Lower half of a drone's rear motor pod. It holds the motor's controller and grips the arm with the upper half.

- Datum: rotor axis crossing tube axis; x outward, z up.
- Tube: 45 mm, ends at x = -78; 8 mm hole underneath at x = -108.
- Upper half: six M5 at (-128, ±39), (-88, ±39), (43, ±61.5); gasket between.
- Cable grommet: 16 mm, on the tube axis at x = -54.
- Controller: 112 mm round, cut off flat at x = -49, underside z = -24.5; M3 at (-42, ±24), (41, ±26). Heat leaves through a 60 x 14 mm pad, 3 mm thick, centred at (0, -36).
- Below: atomizer stalk on face z = -33; M4 at (8, ±22), cable hole 12 mm at (8, 0).
- An 8 mm liquid hose leaves the tube's end downward, away from the controller.
- Rotor lift: 240 N.
- Hosed daily; 40,000 a year.

The case must clamp, cool and seal at once, so it is an A380 die casting with a 1.6 mm wall, painted.

Two saddles, at x = -88 and -128, hold the tube. The lift of 240 N loads the nearer one with 240 x 128 / 40 = 768 N. On 4 x 45 mm that is about 4 MPa. The parting face lies 0.4 mm below the tube's axis, so the screws nip the tube. A peg enters its 8 mm hole and sets the pod's angle.

A bulkhead at x = -54 divides the round controller room from the neck. The hose leaves through a 16 mm hole on the neck's side, so a leak stays away from the electronics, and a 3 mm hole at x = -80 drains the bay between the bulkhead and the nearer saddle.

The neck's two other bays have a 3 mm hole each through the floor, at (-120, 0) and (-134, 0). The saddles are full walls down to the floor, and the gasket seals only the controller room, so with the hole at x = -80 alone, water could stand in these bays after hosing up to the parting face, 29.5 mm deep.

Inside, a raised step meets the heat pad at z = -27.5 and leads heat straight to the outer skin, which has seven fins. Four posts carry the board. Two more give the stalk's M4 screws 5.5 mm of thread.

CAD program (CadQuery, mm):

```python
"""Rear controller case."""

import math
import cadquery as cq

TUBE_D = 45
TUBE_WALL = 2
TUBE_END = 78
POD_R = 68
POD_NECK_W = 64
POD_BACK = 142
POD_BOTTOM = 33
CASE_WALL = 1.6
SADDLES = (-128, -88)
POD_SLIT = 0.8
BULKHEAD_X = -54
POD_GROMMET = (16, 11)
HOSE_EXIT = (-67, 16)
PEG_X, PEG_D = -108, 8  # clocks the pod on its tube
POD_LUGS = [*((x, s * 39) for x in SADDLES for s in (1, -1)), (43, 61.5), (43, -61.5)]
LUG_W = 13
CASE_LUG_H = 8
STALK_X = 8
STALK_SCREW_Y = 22
STALK_HOLE_D = 12
ESC_Z = -24.5
ESC_SCREWS = [(x, s * y) for x, y in ((-42, 24), (41, 26)) for s in (1, -1)]
PAD_AT, PAD_SIZE = (0, -36), (60, 14, 3)
TAP_DRILL = {3: 2.5, 4: 3.3, 5: 4.2, 6: 5, 8: 6.8, 10: 8.5}
PITCH = {3: 0.5, 4: 0.7, 5: 0.8, 6: 1, 8: 1.25, 10: 1.5}
CLEAR = {3: 3.4, 4: 4.5, 5: 5.5, 6: 6.6}
SIDES = (1, -1)


def tan(degrees):
    return math.tan(math.radians(degrees))


def slab(x0, x1, y0, y1, radius, z0, z1, draft):
    """Extrudes a rounded oblong from z0 to z1, narrowing by the draft."""
    plane = cq.Plane(((x0 + x1) / 2, (y0 + y1) / 2, z0), (1, 0, 0), (0, 0, z1 - z0))
    outline = cq.Sketch().rect(x1 - x0, y1 - y0).vertices().fillet(radius)
    return cq.Workplane(plane).placeSketch(outline).extrude(abs(z1 - z0), taper=draft)


def rib(a, b, width, z0, z1, draft=1.0):
    """A round-ended rib from a to b, as wide as given at z0."""
    (ax, ay), (bx, by) = a, b
    plane = cq.Plane(((ax + bx) / 2, (ay + by) / 2, z0), (bx - ax, by - ay, 0), (0, 0, z1 - z0))
    length, h = math.hypot(bx - ax, by - ay), abs(z1 - z0)
    end_width = width - 2 * h * tan(draft)
    return (
        cq.Workplane(plane)
        .slot2D(length + width, width)
        .workplane(offset=h)
        .slot2D(length + end_width, end_width)
        .loft()
    )


def posts(spots, d, z0, z1, draft):
    """Round bosses or holes, d across at z0 and narrowing toward z1 by the draft."""
    return (
        cq.Workplane("XY", origin=(0, 0, z0))
        .pushPoints(spots)
        .circle(d / 2)
        .extrude(z1 - z0, taper=draft)
    )


def pod_drum(depth, draft, inset):
    """From the split plane down to a depth below it."""
    z, r = inset - depth, POD_R - inset
    return (
        cq.Workplane("XZ")
        .polyline([(0, 0), (r, 0), (r - abs(z) * tan(draft), z), (0, z)])
        .close()
        .revolve(360, (0, 0, 0), (0, 1, 0))
        .faces("<Z")
        .edges("%CIRCLE")
        .fillet(6 - inset)
    )


def pod_neck(x0, x1, width, depth, inset):
    neck = slab(x0 + inset, x1 - inset, inset - width / 2, width / 2 - inset, 9 - inset, 0, inset - depth, 3)
    return neck.faces("<Z").edges().fillet(4.5 - inset)


def case_body(inset=0.0):
    return pod_drum(POD_BOTTOM, 16, inset).union(
        pod_neck(-POD_BACK, -30, POD_NECK_W, POD_BOTTOM - 1.5, inset)
    )


STALK_SCREWS = [(STALK_X, s * STALK_SCREW_Y) for s in SIDES]
CASE_FLOOR = CASE_WALL - POD_BOTTOM

# the room inside, less its bulkhead and the two saddles that grip the tube
room = case_body(CASE_WALL)
for x, half in (*((x, 2) for x in SADDLES), (BULKHEAD_X, 1.4)):
    room = room.cut(
        cq.Workplane("XZ")
        .polyline([(x - half, 0), (x + half, 0), (x + half + 1, -60), (x - half - 1, -60)])
        .close()
        .extrude(50, both=True)
    )
tube_room = cq.Workplane("YZ", origin=(-TUBE_END - 150, 0, 0)).circle(TUBE_D / 2).extrude(150)
grommet_room = cq.Workplane("YZ", origin=(BULKHEAD_X - 4, 0, 0)).circle(POD_GROMMET[0] / 2).extrude(8)
slit = cq.Workplane("XY", origin=(0, 0, -POD_SLIT / 2)).rect(400, 400).extrude(10)

# the shell with its lugs
case = case_body()
for x, y in POD_LUGS:
    case = case.union(rib((x if x < 0 else x * 0.75, y * 0.75), (x, y), LUG_W, 0, -CASE_LUG_H, 3))
case = case.cut(room).cut(tube_room).cut(grommet_room).cut(slit)

(x, y), (w, l, t) = PAD_AT, PAD_SIZE
case = (
    case.cut(posts(POD_LUGS, CLEAR[5] + 0.8, 0, -CASE_LUG_H, 4))
    .union(posts(ESC_SCREWS, 7.5, CASE_FLOOR - 0.5, ESC_Z, 4))
    .union(posts([(PEG_X, 0)], PEG_D + 0.15, CASE_FLOOR + 1, TUBE_WALL - TUBE_D / 2, 1))
    .union(posts(STALK_SCREWS, 9, CASE_FLOOR - 0.5, ESC_Z - t, 5))
    .union(
        slab(x - w / 2 - 0.5, x + w / 2 + 0.5, y - l / 2 - 0.5, y + l / 2 + 0.5, 2, CASE_FLOOR - 0.5, ESC_Z - t, 6)
    )  # heat goes out through this step
)
for y in range(-21, 22, 7):
    case = case.union(rib((-47, y), (-16, y), 2.6, 0.5 - POD_BOTTOM, -POD_BOTTOM - 3, 5))

# blind M3 holes for the ESC; depth runs to the drill's tip
thread = 5.4
depth = round(thread + 2 * PITCH[3] + 0.3 * TAP_DRILL[3], 1)
r = TAP_DRILL[3] / 2
full = depth - r / tan(59)
for x, y in ESC_SCREWS:
    case = case.cut(
        cq.Workplane("XZ", origin=(x, y, ESC_Z))
        .polyline([(0, 0.5), (1.5, 0.5), (1.5, -thread), (r, -thread), (r, -full), (0, -depth)])
        .close()
        .revolve(360, (0, 0, 0), (0, 1, 0))
    )

# holes through the floor
for spots, d in (
    ([(-134, 0), (-120, 0), (-80, 0)], 3),  # these drain the neck's bays
    (STALK_SCREWS, 4),
    ([(STALK_X, 0)], STALK_HOLE_D),
    ([(HOSE_EXIT[0], HOSE_EXIT[1] / 2 + 4)], HOSE_EXIT[1]),
):
    case = case.cut(
        cq.Workplane("XY", origin=(0, 0, -POD_BOTTOM)).pushPoints(spots).circle(d / 2).extrude(6)
    )

result = case
```
